In a drone's camera gimbal, this cross bar joins the roll servo to the two ears that hold the camera.

Datum: the roll axis, at the front face of the servo's horn. The horn has two arms along x with 1.7 mm holes at ±8 mm, and is 1.5 mm thick. The servo's output has an M3 thread on the axis, starting 0.5 mm behind the datum.

Each ear has a groove 13.2 mm high, from 19.5 to 31.8 mm off the axis, whose floor lies 3.5 mm ahead of the datum. Its 2.6 mm holes are at 22 and 29 mm.

The servo turns the bar 30° each way and stalls at 0.25 N m. In a hard landing 55 N acts downward, 30 mm ahead of the bar, shared by both ears. 6,000 a year.

The ears' grooves give the bar its section: 13 mm high and 3.5 mm thick, 63 mm long. It is a flat PC-ABS moulding with every hole along the draw.

One M3 screw through the middle clamps it to the servo's output. Two 1.6 mm tapping screws come through the horn and reach 3.5 mm into the bar. At stall each takes 0.25 N m / 16 mm = 16 N, so the bar doesn't slip on the centre screw. A raised ring, 8.5 mm across, carries the M3 head.

Holes of 2.7 mm match the ears' at 22 and 29 mm.

Landing twists each half with 27.5 × 30 = 825 N mm. A further pair of holes at 15 mm would leave 10.3 x 3.5 mm there, and a shear of 25 to 30 MPa. That is near what PC-ABS bears, and nothing would be fixed to them, so the bar is plain between the horn and the ears. At the holes at 22 and 29 mm the ears share the twist. The weakest section is then at the horn's screws, where 11.7 x 3.5 mm is left and the shear is 21 to 24 MPa. That still needs a drop test.

The part in build123d (millimetres):

```python
"""Yoke bar. The horn screws to its middle, and an ear to each end.
The roll axis runs along y at z = 47.5. The datum on it, at the horn's front face, is y = -31.3, and ahead is -y."""

from build123d import *

FINE_DRAFT = 0.6
GIMBAL_Z = 47.5
BAR, BAR_Y = (63, 3.5, 13), -34.8  # length, thickness, height; its front face
BAR_RING_D, BAR_RING_H, HORN_SCREW_X, BAR_HOLES = 8.5, 0.8, 8, (22, 29)
ROLL_SERVO = dict(length=30, width=13, up=5, down=22, ear=2, pitch=36.6, axis=6.3, collar=12, collar_h=1, spline=5.9, teeth=25, spline_h=2.3, screw=3)


def both_sides(places):
    return [(side * x, y) for x, y in places for side in (-1, 1)]


def pin_y(at, d, y0, y1):
    return Solid.make_cylinder(d / 2, y1 - y0, Plane((at[0], y0, at[1]), x_dir=(0.6, 0, 0.8), z_dir=(0, 1, 0)))


with BuildPart() as bar:
    with BuildSketch(Plane.XZ.offset(-BAR_Y)):
        with Locations((0, GIMBAL_Z)):
            RectangleRounded(BAR[0], BAR[2], 1)
    extrude(amount=BAR[1], dir=(0, 1, 0), taper=FINE_DRAFT)
    add(pin_y((0, GIMBAL_Z), BAR_RING_D, BAR_Y - BAR_RING_H, BAR_Y + 1))
    with BuildSketch(Plane.XZ.offset(-BAR_Y - BAR[1])):
        for x, d in [(0, ROLL_SERVO["screw"] + 0.3), *both_sides([(HORN_SCREW_X, 1.3), *((x, 2.7) for x in BAR_HOLES)])]:
            with Locations((x, GIMBAL_Z)):
                Circle(d / 2)
    extrude(amount=BAR[1] + BAR_RING_H, taper=FINE_DRAFT, mode=Mode.SUBTRACT)

result = bar.part
```
